This arm carries the lifting seat of a standing frame. All sizes are from its pivot axis. A round boss, 36 mm in diameter, sits on the axis. Two lever plates, 30 mm apart inside, grip the arm from 42 to 102 mm below the axis, and an actuator pushes on them. The seat slides on the arm in a sleeve with a 31 mm square bore, level, 172 mm below the axis. It is set over 100 mm in steps of 20. An M10 knob screw with a 7 x 3 mm point comes from underneath, 290 to 390 mm behind the axis. A patient of 900 N sits up to 388 mm behind the axis, and at the pad's edge 557 mm. The arm swings up 89°. Yearly need: 300.

The sleeve's 31 mm bore asks for a 30 mm square tube, and one bent piece saves a welded corner where the moment is greatest. The upright leg carries the full 900 N × 557 mm = 501 N m below the levers. With a 3 mm wall that is about 200 MPa, too near the yield of S235, so the tube is S355.

The bend has a 70 mm radius on the centre line. It starts 102 mm below the axis, just where the lever plates end, so they weld to flat walls. The top is coped to 36 mm for the boss.

For the seat's settings there are six 7.5 mm holes in the upper wall, 20 mm apart. The knob reaches them through a 110 x 10.5 mm slot in the lower wall. Its point locks in a hole, and its shoulder clamps against the wall. The arm runs on to 440 mm behind the axis.

The part in CadQuery (millimetres):

```python
"""Seat arm."""

import cadquery as cq

THROUGH = 2000  # length of a cut that goes right through
SEAT_BOSS_D = 36
ARM, ARM_WALL, ARM_DROP, ARM_R, ARM_L = 30, 3, 172, 70, 440
ARM_START = 9  # the coped end lies this far under the pivot
SEAT_KNOB_X, SEAT_TRAVEL, SEAT_SLOT = -370, (-20, 80), 10.5
SEAT_PITCH = 20
SEAT_INDEX_HOLE = 7.5


def sweep_bar(size, r):
    """Sweeps a rounded square down from the pivot, round the bend and along the arm."""
    path = (
        cq.Workplane("XZ")
        .moveTo(0, -ARM_START)
        .lineTo(0, ARM_R - ARM_DROP)
        .tangentArcPoint((-ARM_R, -ARM_DROP), relative=False)
        .lineTo(-ARM_L, -ARM_DROP)
    )
    section = cq.Sketch().rect(size, size).vertices().fillet(r)
    return cq.Workplane("XY", origin=(0, 0, -ARM_START)).placeSketch(section).sweep(path)


arm = sweep_bar(ARM, 4).cut(sweep_bar(ARM - 2 * ARM_WALL, 4 - ARM_WALL))

boss = cq.Workplane("XZ").circle(SEAT_BOSS_D / 2).extrude(THROUGH / 2, both=True)

slot = (
    cq.Workplane("XY", origin=(SEAT_KNOB_X + sum(SEAT_TRAVEL) / 2, 0, -ARM_DROP))
    .slot2D(SEAT_TRAVEL[1] - SEAT_TRAVEL[0] + 10, SEAT_SLOT)
    .extrude(-ARM)
)

index_holes = (
    cq.Workplane("XY", origin=(SEAT_KNOB_X, 0, -ARM_DROP))
    .pushPoints([(x, 0) for x in range(SEAT_TRAVEL[0], SEAT_TRAVEL[1] + 1, SEAT_PITCH)])
    .circle(SEAT_INDEX_HOLE / 2)
    .extrude(ARM)
)

result = arm.cut(boss).cut(slot).cut(index_holes)
```
